- Closes the drive side of a robot's shoulder against oil mist and dust, and is taken off for service.
- Datum: shoulder axis on the flat rim of the casting; x rearward, z up, height outward.
- Rim outline: radius 72.5 about the axis, running by a hollow of radius 30 in front and an arc of 200 behind to flat sides at x -32 and 102 and a bottom edge at z -169.
- Threads in the rim: M3 at (0, 68), (-27.5, -95), (-27.5, -135) and (97.5, -135).
- Round the axis a boss of the casting, 122 across, stands 5 high, with an M4 thread in its centre.
- Eight M10 screw heads on a 55 circle reach height 15.
- Foam gasket on the rim: 1 thick, to be squeezed to 0.7.
- No load but handling. 400 a year.

The cover needs screw seats, a centre boss and a clean outside, which a formed sheet would not give in one step. I mould it in white ABS with a 2.5 wall and a little over one degree of draft.

Only the screw heads round the joint need depth. There the cover is 18.5 deep and clears them by 1.7; between 53 and 74 below the axis it steps down to 9.5.

The four rim screws sit in notches that open outward, so the gasket can pass inside them and none of their holes leads into the shoulder. A foot 0.7 high under each screw meets the metal and sets the squeeze, as long as the screws get only 0.2 N m. On an M3 that is some 330 N, or 29 MPa on the smallest foot, and ABS yields at about 40; the 1 N m that is usual for an M3 in steel would crush it. The centre boss ends on the casting's boss in the same way, so its M4 screw holds the wide middle without bending it. Outer edges have a radius of 5.

CAD program (FreeCAD, mm):

```python
"""Far shoulder cover. Its rim is on z = 0, which lies 0.7 off the casting's rim; z is outward and y up.

It is drawn with x rearward and the shoulder axis, J2, at (-35, 375). The last step mirrors it: then x is forward and the axis at (35, 375).
"""

import math
import FreeCAD as App
import Part
from FreeCAD import Vector

J2_X, J2_Z = -35, 375
DRAFT = 0.02  # a little over one degree
CLEAR = {3: 3.4, 4: 4.5, 5: 5.5, 6: 6.6, 8: 9, 10: 11}
COVER_WALL = 2.5
GASKET_GAP = 0.7
FOOT_D = {3: 5.4, 4: 6.5}
TURRET_Z = 206
TURRET_HALF = 67
HUB_R, FLANK_R, FLANK_Z = 72.5, 200, 290
CHEEK_OUT = 88
SHOULDER_BOTTOM = TURRET_Z + 1  # the cover ends 1 above the casting's underside
SHOULDER_COVER_H, SHOULDER_COVER_LOW, SHOULDER_STEP = 18.5, 9.5, (303, 320)
CHEEK_BOSS_TOP = 93


def outline(circles, inset=0.0, height=0.0, least=1.0):
    """A wire of arcs on circles (x, y, r), taken counter-clockwise, and the tangents between them. A negative r is a hollow."""
    normals = []
    for (x0, y0, r0), (x1, y1, r1) in zip(circles, circles[1:] + circles[:1]):
        turn = math.atan2(y1 - y0, x1 - x0) - math.acos((r0 - r1) / math.hypot(x1 - x0, y1 - y0))
        normals.append(Vector(math.cos(turn), math.sin(turn), 0))
    arcs = []
    for (x, y, r), before, after in zip(circles, normals[-1:] + normals, normals):
        centre, radius = Vector(x, y, height), r - inset
        if r * radius <= 0 or abs(radius) < least:
            kept = math.copysign(least, r)
            centre, radius = centre + (before + after) * ((radius - kept) / (1 + before.dot(after))), kept
        start, end = math.atan2(before.y, before.x), math.atan2(after.y, after.x)
        middle = start + ((end - start) % math.tau if r > 0 else -((start - end) % math.tau)) / 2
        arcs.append([centre + way * radius for way in (before, Vector(math.cos(middle), math.sin(middle), 0), after)])
    edges = []
    for arc, following in zip(arcs, arcs[1:] + arcs[:1]):
        edges += [Part.Arc(*arc).toShape(), Part.LineSegment(arc[2], following[0]).toShape()]
    return Part.Wire(edges)


def lofted(*levels):
    """A ruled solid through (height, circles, inset) levels."""
    return Part.makeLoft([outline(circles, inset, h) for h, circles, inset in levels], True, True)


def prism(circles, low, high, inset=0.0):
    """A solid along x, from low to high, whose circles are given in y and z."""
    solid = Part.Face(outline(circles, inset)).extrude(Vector(0, 0, high - low))
    solid.Placement = App.Placement(Vector(low, 0, 0), App.Rotation(Vector(1, 1, 1), 120))
    return solid


def cone(x, y, r0, z0, r1, z1):
    """An upright cone from radius r0 at z0 to r1 at z1."""
    return Part.makeCone(r0, r1, z1 - z0, Vector(x, y, z0))


def polar(r, angle, x=0, y=0):
    return x + r * math.cos(math.radians(angle)), y + r * math.sin(math.radians(angle))


def shoulder(bottom=SHOULDER_BOTTOM, corner=7):
    """Rim outline of the casting: a circle about J2 that runs into the flat front and, by a long arc, into the flat rear."""
    return [(corner - TURRET_HALF, bottom + corner, corner), (TURRET_HALF - corner, bottom + corner, corner), (TURRET_HALF - FLANK_R, FLANK_Z - 2, FLANK_R),
            (J2_X, J2_Z, HUB_R), (-TURRET_HALF - 30, FLANK_Z - 2, -30)]


SHOULDER_SCREWS = [(J2_X, J2_Z + HUB_R - 4.5, 90), (4.5 - TURRET_HALF, 280, 180), (4.5 - TURRET_HALF, 240, 180), (TURRET_HALF - 4.5, 240, 0)]


def notch(x, y, angle, r):
    return [(x, y, r), (*polar(14, angle, x, y), r)]


def screwed_cover(body, screws):
    """Skin and room of a cover. body(inset) gives its outer shape less a wall; screws: x, y, way out, size, height of the seat."""
    skin = body(0)
    for x, y, angle, size, seat in screws:
        r = size + 0.4
        if angle is None:
            skin = skin.cut(cone(x, y, r, seat, r + 0.6, seat + 30))
        else:
            skin = skin.cut(lofted((seat, notch(x, y, angle, r), 0), (seat + 30, notch(x, y, angle, r), -0.6)))
    feet = [cone(x, y, FOOT_D[size] / 2 - 0.02, -GASKET_GAP, FOOT_D[size] / 2, 0) for x, y, angle, size, _ in screws if angle is not None]
    skin = skin.multiFuse(feet).removeSplitter()

    room = body(COVER_WALL)
    for x, y, angle, size, seat in screws:
        r = size + 2.2
        if angle is not None:
            room = room.cut(lofted((-2, notch(x, y, angle, r), 0.2), (38, notch(x, y, angle, r), -0.6)))
    return skin, room


def cover_holes(screws):
    return [cone(x, y, CLEAR[size] / 2 + 0.6 * DRAFT * seat, -GASKET_GAP, CLEAR[size] / 2, seat) for x, y, _, size, seat in screws]


SHOULDER_COVER_SCREWS = [(*s, 3, seat) for s, seat in zip(SHOULDER_SCREWS, (13.5, 5.5, 5.5, 5.5))] + [(J2_X, J2_Z, None, 4, 14)]


def shoulder_cover_form(boss_end):
    """boss_end: the height at which the centre boss meets the casting's boss."""
    def body(wall):
        """A tray that is deep over the joint and steps down below it."""
        low = -1 if wall else 0
        tray = lofted((low, shoulder(), wall + low * DRAFT), (25, shoulder(), wall + 25 * DRAFT))
        profile = [(190, -20, 3), (470, -20, 3), (470, SHOULDER_COVER_H - 3, 3), (SHOULDER_STEP[1] + 2, SHOULDER_COVER_H - 14, 14),
                   (SHOULDER_STEP[0] - 2, SHOULDER_COVER_LOW + 14, -14), (190, SHOULDER_COVER_LOW - 3, 3)]
        tray = tray.common(prism(profile, -130, 90, wall)).Solids[0]
        return tray.makeFillet(5 - wall, [e for e in tray.Edges if min(v.Z for v in e.Vertexes) > 2 and not (e.Length > 100 and 280 < e.CenterOfMass.y < 340)])
    skin, room = screwed_cover(body, SHOULDER_COVER_SCREWS)
    boss = cone(J2_X, J2_Z, 5.4, boss_end, 6.6, 20)
    return skin, room.cut(boss)


def cover(form, screws):
    skin, room = form
    part = skin.cut(room)
    for hole in cover_holes(screws):
        part = part.cut(hole)
    return part


FAR_BOSS_END = CHEEK_BOSS_TOP - CHEEK_OUT - GASKET_GAP

result = cover(shoulder_cover_form(FAR_BOSS_END), SHOULDER_COVER_SCREWS).mirror(Vector(0, 0, 0), Vector(1, 0, 0))
Part.show(result)
```
